This piece closes the rear of an underwater camera's pressure body against 1.6 MPa of salt water and carries the camera inside. The aluminium body is 76 mm across, with a 50 mm bore that flares to 51.2 mm over its first 1.5 mm and is then straight to a depth of 10 mm, and six M3 threads, free of anodising, on a 31 mm radius, the first 30° from the vertical; on the axis comes a cable fitting with 14 mm of M10 thread and a 16 mm hexagon, inside are four M2.5 spacers at ±14 by ±14 mm, and outside an 18 mm zinc anode, which protects the body too, needs an M4 screw and metal contact with both. Thirty are made a year.

Round, sealed and tapped, this is a turned piece. I make it of hard-anodised 6061 like the body, so the two don't corrode each other, with the anode's seat left bare. The seats under the six M3 heads stay bare too, as the zinc reaches the body only through those screws.

An 8 mm flange covers the body's end, and a spigot 8 mm long and 49.9 mm across enters the bore. Its groove leaves 1.6 mm to the bore for a 2 mm O-ring, a squeeze of a fifth. Pressure pushes the piece onto the body, so the six M3 screws only hold it at the surface.

Together, flange and spigot are 16 mm thick, enough for all of the fitting's thread. Over the 50 mm bore, the stress is 1.24 x 1.6 x (25/16)² = 5 MPa before the holes raise it.

The anode sits 19 mm off the axis, between two cover screws and just clear of the hexagon. Its thread is blind, with 6 mm of metal left. The spacers' threads are blind too, from inside.

The part in build123d (millimetres):

```python
"""Camera back. z = 0 is the outer face, z points into the body, and x points straight down."""

from math import cos, radians, sin
from build123d import *

CORNERS = [(1, -1), (1, 1), (-1, -1), (-1, 1)]
PITCH = {2: 0.4, 2.5: 0.45, 3: 0.5, 4: 0.7, 5: 0.8, 6: 1, 10: 1.5, 14: 1.5, 25: 1.5}
TAP_DRILL = {2: 1.6, 2.5: 2.05, 3: 2.5, 4: 3.3, 5: 4.2, 6: 5, 10: 8.5, 14: 12.5, 25: 23.5}
CLEAR = {2: 2.4, 2.5: 2.9, 3: 3.4, 4: 4.5, 5: 5.5, 6: 6.6}
CAP_PLAY = 0.1
POD_D = 76
POD_BORE = 50
BACK_T = 8
BACK_SPIGOT = 8
BACK_SCREW_R = 31
BACK_GROOVE = (10.5, 2.7, 46.8)
MODULE_HOLE = 14
POD_ANODE_R = 19
DOWN = (Align.CENTER, Align.CENTER, Align.MAX)


def facing(at, way, x=None):
    """A place at a point, with its z along way."""
    return Location(Plane(origin=at, z_dir=way, x_dir=x))


def level(points, z):
    return [Pos(x, y, z) for x, y in points]


def polar(r, angle):
    return r * cos(radians(angle)), r * sin(radians(angle))


def holes(places, d, depth):
    with Locations(*places):
        Cylinder(d / 2, depth, align=DOWN, mode=Mode.SUBTRACT)


def drill_depth(m, depth):
    return depth + 3 * PITCH[m]


def tapped(places, m, depth):
    """Blind threads, drilled three pitches deeper."""
    holes(places, m, depth)
    holes(places, TAP_DRILL[m], drill_depth(m, depth))


def half_section(points):
    """The (radius, z) outline of a turned piece."""
    with BuildSketch(Plane.XZ) as section:
        Polygon(*points, align=None)
    return section.sketch


CAP_TAP = 8


def gland(z, width, root, top):
    return half_section([(root / 2, z), (top / 2, z), (top / 2, z + width), (root / 2, z + width)])


BACK_SCREWS = [polar(BACK_SCREW_R, a) for a in range(30, 360, 60)]
MODULE_HOLES = [(sx * MODULE_HOLE, sy * MODULE_HOLE) for sx, sy in CORNERS]
POD_ANODE_SEAT = facing((POD_ANODE_R, 0, 0), (0, 0, -1))
BACK_END, BACK_PILOT, MODULE_TAP = BACK_T + BACK_SPIGOT, (POD_BORE - CAP_PLAY) / 2, 6
BACK_OUTSIDE = [(POD_D / 2 - 1.5, 0), (POD_D / 2, 1.5), (POD_D / 2, BACK_T - 0.5), (POD_D / 2 - 0.5, BACK_T), (BACK_PILOT, BACK_T), (BACK_PILOT, BACK_END - 1), (BACK_PILOT - 0.4, BACK_END)]

with BuildPart() as back:
    revolve(half_section([(0, 0), *BACK_OUTSIDE, (0, BACK_END)]), Axis.Z)
    revolve(gland(*BACK_GROOVE, POD_BORE), Axis.Z, mode=Mode.SUBTRACT)
    holes([Pos(0, 0, BACK_END)], 10, BACK_END)
    holes(level(BACK_SCREWS, BACK_T), CLEAR[3], BACK_T)
    tapped(level(MODULE_HOLES, BACK_END), 2.5, MODULE_TAP)
    tapped([POD_ANODE_SEAT], 4, CAP_TAP)

result = back.part
```
